A control transformer hangs on the upright back panel of a cabinet. This part carries its laminated core and earths it to the panel. Datum: centre of the core's back face.

- Core back: flat, 85.8 mm wide and 35 mm high, made of horizontal sheets. Every sheet must be held, and the joint must conduct.
- Panel: flat, with four M4 or No. 10 screws at x = ±35.5, y = ±30.5 mm. Their toothed washers cut through the plate's varnish and earth it. Allow a few millimetres of height adjustment.
- Nothing may stand behind the panel face.
- Room: 95 mm wide, 100 mm high.
- Load: 1.72 kg with its centre 37 mm from the panel, and 10 g shocks in transport.
- Dry cabinet air; the whole unit is varnished after joining.
- 50,000 a year.

The shock load is 1.72 × 9.81 × 10 = 169 N. Acting 37 mm out, it pulls each upper screw with 51 N. With the screw at its slot's end, 6.6 mm of metal works beside the slots, 7.8 mm away. There 1 mm sheet would see 360 MPa and bend, so I take 1.5 mm; its 160 MPa is near yield and needs a shock test. DC01 welds well and suits a progressive die.

Welds along the core's two back corners cross every sheet. The plate is therefore waisted by 1.5 mm a side over the middle 38 mm, which leaves a corner for a fillet weld along the full 35 mm stack.

The fixing slots are 5.2 × 12.4 mm and upright, for height adjustment. At 79.4 mm high, the plate keeps 3 mm of metal beyond them. A second set stands on 57 mm centres, with a 44 mm slot between at top and bottom. The narrowest web is 1.8 mm, still more than the sheet's thickness.

The part in build123d (millimetres):

```python
"""Mounting plate. Origin: centre of its panel face, 1.5 mm behind the core's back; z points to the core."""

from build123d import *

CORE_W = 85.8
PLATE_H, PLATE_T, PLATE_R = 79.4, 1.5, 1
WAIST_H, WAIST_DEPTH, WAIST_RAMP = 38, 1.5, 3  # leaves a corner for the fillet welds
FIX_X, FIX_INNER_X, FIX_Y = 71, 57, 61
SLOT_W, SLOT_L = 5.2, 12.4
LONG_SLOT_L, LONG_SLOT_Y = 44, 64


def plate_corners():
    x, y = CORE_W / 2, WAIST_H / 2
    quarter = [(x - WAIST_DEPTH, y), (x, y + WAIST_RAMP), (x, PLATE_H / 2)]
    right = [(u, -v) for u, v in reversed(quarter)] + quarter
    return right + [(-u, -v) for u, v in right]


with BuildPart() as plate:
    with BuildSketch() as outline:
        Polygon(*plate_corners(), align=None)
        fillet(outline.vertices(), PLATE_R)
        for spacing in (FIX_X, FIX_INNER_X):
            with GridLocations(spacing, FIX_Y, 2, 2):
                SlotOverall(SLOT_L, SLOT_W, rotation=90, mode=Mode.SUBTRACT)
        with GridLocations(0, LONG_SLOT_Y, 1, 2):
            SlotOverall(LONG_SLOT_L, SLOT_W, mode=Mode.SUBTRACT)
    extrude(amount=PLATE_T)

result = plate.part
```
